A robot's base joint is driven through a hollow reducer. This gear turns the reducer's input shaft and is fitted from below. Heights are measured down from the shaft's end face.

- Shaft end: 62 mm outside, with a centring bore 38 mm wide and 4 deep, and six M4 threads, 12 deep, on a 53 mm circle.
- Mating pinion: 28 teeth, module 1.25, 20 degrees, 70 mm to the side. Its teeth lie 34 to 50 mm down. The ratio is 3 to 1.
- A thin bearing, 40 x 52 x 7, supports the lower end, 51 to 58 mm down.
- A 30 mm cable tube passes through the middle. It turns separately, at up to 30 rpm, and must not be touched.
- The gear room is 112 mm wide and filled with grease.
- Torque 3.6 N m continuous, 9.1 peak, at up to 810 rpm.
- 300 a year.

The ratio and the 70 mm centre distance give 84 teeth, which are 107.5 mm over the tips and leave 2.25 mm to the room's wall. Force at the pitch circle is only 9.1 / 0.0525 = 173 N, so wear decides the material: 16MnCr5, turned, hobbed, case hardened and ground.

The teeth are 14 mm wide, inside the pinion's 16. A 62 mm hub rises 35 mm from them to the shaft, and a 3 mm spigot centres it there. The journal below is 39.98 mm, which leaves a film for retaining compound in the bearing. A 33 mm bore clears the tube by 1.5 mm all round.

The six screws go up through the whole hub. Their heads sit in counterbores 9 mm deep in the wheel's underside. That leaves 5 mm of steel below the corner where hub meets wheel. Above them, though, the 4.5 mm holes pass only 2.25 mm inside the hub's surface, at that corner too. So the hardened case must be no deeper than 0.4 mm, which leaves 1.45 mm of tough core between hole and surface, and the corner, which is drawn sharp, must be turned with a 1 mm radius before the quench.

The part in CadQuery (millimetres):

```python
"""Centre gear. The origin is on the axis, under the teeth, 49 mm below the shaft's end face; z points up."""

import math
import cadquery as cq

SLIP = 0.03
BOND = 0.02
LEAD = 0.5  # lead-in chamfer
CLEAR = {2.5: 2.9, 3: 3.4, 4: 4.5, 5: 5.5, 6: 6.6, 8: 9, 12: 13.5}
COUNTERBORE = {3: 6, 4: 8, 5: 10, 6: 11, 8: 14, 12: 22}


def polar(r, degrees):
    return r * math.cos(math.radians(degrees)), r * math.sin(math.radians(degrees))


R1_INPUT = 62
R1_BORE = 33
R1_FOOT, R1_INPUT_END, R1_SPIGOT = -45, -60, 38
GEAR_BEARING = (40, 52, 7)
COLUMN_TOP = 276
DECK_THICK = 12
DECK_LOW = -70
DECK_SEAT = -33
DECK_Z = COLUMN_TOP + DECK_THICK
R1_Z = DECK_Z + DECK_SEAT - R1_FOOT
MODULE = 1.25
GEAR_TEETH = 84
PRESSURE = 20
BACKLASH = 0.06
CASE_HIGH = 48
CASE_FLOOR = 19
CASE_Z = DECK_Z + DECK_LOW - CASE_HIGH
BEARING_Z = CASE_FLOOR - GEAR_BEARING[2]


def gear_outline(teeth):
    """Involute teeth, the first on +x."""
    pitch = MODULE * teeth / 2
    base, root, tip = pitch * math.cos(math.radians(PRESSURE)), pitch - 1.25 * MODULE, pitch + MODULE
    involute = lambda r: math.degrees(math.tan(a := math.acos(min(base / r, 1))) - a)
    half = lambda r: 90 / teeth - math.degrees(BACKLASH / 2 / pitch) + involute(pitch) - involute(r)
    radii = [root + (tip - root) * k / 4 for k in range(5)]
    sketch = cq.Workplane("XY")
    for k in range(teeth):
        at = 360 * k / teeth
        rising, falling = [polar(r, at - half(r)) for r in radii], [polar(r, at + half(r)) for r in radii[::-1]]
        sketch = (
            sketch.spline(rising)
            .lineTo(*falling[0])
            .spline(falling)
            .lineTo(*polar(root, at + 360 / teeth - half(root)))
        )
    return sketch.close()


GEAR_WIDE, GEAR_Z = 14, CASE_FLOOR + 2  # width of the teeth; height of their underside over that of the gear case
GEAR_TOP, GEAR_JOURNAL = R1_Z + R1_INPUT_END - CASE_Z - GEAR_Z, GEAR_BEARING[0] - BOND

# teeth and input shaft
gear = (
    gear_outline(GEAR_TEETH)
    .extrude(GEAR_WIDE)
    .faces(">Z").workplane()
    .circle(R1_INPUT / 2)
    .extrude(GEAR_TOP - GEAR_WIDE)
    .faces(">Z").edges()
    .chamfer(LEAD)
)

# spigot above, shoulder and bearing journal below
gear = (
    gear.faces(">Z").workplane()
    .circle((R1_SPIGOT - SLIP) / 2)
    .extrude(3)
    .faces("<Z").workplane()
    .circle(43 / 2)
    .extrude(2)
    .faces("<Z").workplane()
    .circle(GEAR_JOURNAL / 2)
    .extrude(GEAR_Z - BEARING_Z - 2)
)

# bore, with lead-ins at both ends
gear = (
    gear.faces("<Z").workplane()
    .hole(R1_BORE)
    .faces("<Z or >Z").edges()
    .chamfer(LEAD)
)

# input shaft screws, from under the teeth
gear = (
    gear.copyWorkplane(cq.Workplane("XY").workplane(invert=True))
    .polarArray(53 / 2, 0, 360, 6)
    .cboreHole(CLEAR[4], COUNTERBORE[4], 9)
)

result = gear
```
